Behind a mopping robot trails a water tank with a cloth under it. A tiny roller at the tank's tail must carry it, so that its weight doesn't press the cloth flat: about 0.5 mm of squeeze is right. The roller's lowest point is drawn 0.1 mm above the nominal floor.

From that floor: the roller's axis is at 3.6 mm and the tank's underside at 1.5. The roller sits in a pocket 6.6 mm wide and 8 mm long. Its axle is a 2 x 14 stainless steel pin that turns with it, with lengthwise grooves in its middle third, whose raised edges grip the roller. The ends lie in slots in the tank, and two ribs of the tank's lid, each 2.6 mm long, keep them down with 0.1 mm of play. Tank and lid are ABS.

Load: up to 4 N, the full tank. Speed: 0.3 m/s, in water and floor cleaner. 200,000 a year.

An axis at 3.6 mm and a lowest point at 0.1 set the diameter: 7 mm. On the floor the tank then sinks by 0.2 mm: 0.1 until the roller touches, and 0.1 until the lid's ribs bear on the pin. That squeezes the cloth, which is 3 mm thick, by 0.7 mm and misses the 0.5 wanted. The roller must grow to 7.4 mm in the middle and 6.4 at the ends: standing on the floor, it then holds the pin against the ribs before the tank has sunk at all, and the pocket still leaves it 0.3 mm in front and behind.

Acetal hardly swells in water, so the fit on the pin lasts. Moulding suits the number and leaves no machining.

The roller is 6 mm wide, 0.3 mm clear of the pocket on each side. It is crowned, 7 mm in the middle and 6 at the ends. It still rolls on its middle when the tank leans, its edges don't mark the floor, and both mould halves draw from the crown without an undercut.

The bore is 1.98 mm, a press on the 2 mm pin, so pin and roller turn together and the wear goes to the lid's two ribs, against which the floor pushes the pin. At 0.3 m/s it turns at about 820 rpm under 4 N, which puts 0.38 MPa on the ribs at 0.09 m/s. That would be light duty for acetal, but the ribs are ABS, which wears much faster, and at 5.2 mm together they are shorter than the roller's bore. They are the weak spot: what they lose in height, the tank sinks. A running test in floor cleaner must show how long they last.

The part in CadQuery (millimetres):

```python
"""Rear roller, drawn about its own middle with its axle along z; in the tank the axle lies level, 3.6 above the floor."""

import cadquery as cq

result = (
    cq.Workplane("XZ")
    .polyline([(0.99, -3), (3, -3), (3.5, 0), (3, 3), (0.99, 3)])
    .close()
    .revolve(360, (0, 0, 0), (0, 1, 0))
)
```
